Leakage inside a hydraulic motor must escape to whichever of two ports is at return pressure, while the other holds up to 225 bar. This plate, between gear set and rear cover, lets it out.

- Below, a star slides on the plate; its outline stays at least 10.9 mm from the axis. Its central hole, splined, 12.9 mm across inside the teeth and 16 mm across the gaps between them, holds the leakage and a loose 12.8 mm spacer. Both orbit on a radius of 2.3 mm.
- Above, the cover has three pockets, 5.5 mm across, on radius 6.5: at 18° and 162° towards the ports, each with a 4.76 mm ball, and at 270° towards a drain.
- Two 6 mm feeds cross on radius 22, at 18° and 162°; three M7 screws on radius 22.5, at 90°, 234° and 306°.
- The upper joint takes an O-ring 54 x 1.5; it may drain along the screws.
- Neighbours are 60 mm across. 5,000 a year.

Each ball needs a seat that supply pressure pushes shut. The seats are 90° countersinks, 4 mm wide, on 3 mm holes in the top face. The ball touches the cone on a 3.4 mm circle, clear of both edges. A plain 3 mm hole serves the drain.

As star and spacer orbit, they would cover one hole after another. A ring groove in the underside, 3.18 mm wide and 1.5 deep on radius 6.5, joins all three, so each stays open wherever the star stands. It ends at radius 8.1 and leaves 2.8 mm of sealing land to the star's outline at its closest.

The plate is 5 mm of 42CrMo4, turned, drilled and grooved, then hardened and ground on both faces, since the star seals and slides on it.

The top carries the O-ring groove, with notches to the 7.2 mm screw holes that drain the joint.

The model, in build123d:

```python
"""End plate."""

from math import cos, radians, sin
from build123d import *

BODY_D = 60
SEAM = 0.3  # chamfer at every joint
PLATE_H = 5
CORD = 1.5
STACK_RING_D = 54
GROOVE_W, GROOVE_H = 2, 1.15  # 23% squeeze
NOTCH_W, NOTCH_H, NOTCH_R = 4.76, 0.9, 26  # each groove drains through the screw holes to the case, so port pressure can't spread over a joint
LOBES = 5
STACK_R = 22.5  # circle of the five lobes of the gear ring below; each lobe holds a screw or an oil feed
LOBE_ANGLES = [18 + k * 360 / LOBES for k in range(LOBES)]
FEED_ANGLES = [LOBE_ANGLES[0], LOBE_ANGLES[2]]  # ports A and B
BOLT_ANGLES = [a for a in LOBE_ANGLES if a not in FEED_ANGLES]
M7_CLEAR = 7.2
OIL_D = 6
PASSAGE_R = 22
DRAIN_ANGLE = 270
LEAK_R = 6.5
LEAK_D = 3
SEAT_D = 4
GALLERY_W, GALLERY_H = 3.18, 1.5  # a ring groove joins the three leak holes, wherever the star stands
ON = (Align.CENTER, Align.CENTER, Align.MIN)


def polar(r, angle, z=None):
    xy = (r * cos(radians(angle)), r * sin(radians(angle)))
    return xy if z is None else (*xy, z)


def circle_of(r, angles, z=None):
    return [polar(r, a, z) for a in angles]


def turned(profile):
    """A solid of revolution from (radius, z) corners."""
    with BuildPart() as body:
        with BuildSketch(Plane.XZ):
            Polygon(*profile, align=None)
        revolve(axis=Axis.Z)
    return body.part


def disc(height, lower=SEAM, upper=SEAM):
    with BuildPart() as body:
        Cylinder(BODY_D / 2, height, align=ON)
        chamfer(body.edges().group_by(Axis.Z)[0], lower)
        chamfer(body.edges().group_by(Axis.Z)[-1], upper)
    return body.part


def ring_groove(r, width, low, high):
    return turned([(r - width / 2, low), (r + width / 2, low), (r + width / 2, high), (r - width / 2, high)])


def radial_slots(inner, outer, width, angles, z, depth, corner=0):
    with BuildPart() as slots:
        with BuildSketch(Plane.XY.offset(z)):
            with Locations(*[Rot(Z=a) * Pos((inner + outer) / 2, 0) for a in angles]):
                SlotCenterToCenter(outer - inner, width)
        extrude(amount=-depth)
        if corner:
            fillet(slots.edges().group_by(Axis.Z)[0], corner)
    return slots.part


def drained_groove(z, inner=STACK_R):
    """The O-ring lies against the outer wall; a notch opens the inner wall to each screw hole."""
    with BuildPart() as groove:
        add(ring_groove(STACK_RING_D / 2 + CORD - GROOVE_W / 2, GROOVE_W, z - GROOVE_H, z))
        add(radial_slots(inner, NOTCH_R, NOTCH_W, BOLT_ANGLES, z, NOTCH_H))
    return groove.part


def stack_layer(height, notch_from=STACK_R):
    """A disc with three screw holes, two oil feeds and an O-ring groove on top."""
    with BuildPart() as layer:
        add(disc(height))
        add(drained_groove(height, notch_from), mode=Mode.SUBTRACT)
        with Locations(*circle_of(STACK_R, BOLT_ANGLES, height)):
            Hole(M7_CLEAR / 2)
        with Locations(*circle_of(PASSAGE_R, FEED_ANGLES, height)):
            Hole(OIL_D / 2)
    return layer.part


with BuildPart() as plate:
    add(stack_layer(PLATE_H))
    with Locations(*circle_of(LEAK_R, FEED_ANGLES, PLATE_H)):  # seats of the check balls
        CounterSinkHole(LEAK_D / 2, SEAT_D / 2, counter_sink_angle=90)
    with Locations(polar(LEAK_R, DRAIN_ANGLE)):
        Hole(LEAK_D / 2)
    add(ring_groove(LEAK_R, GALLERY_W, 0, GALLERY_H), mode=Mode.SUBTRACT)

result = plate.part
```
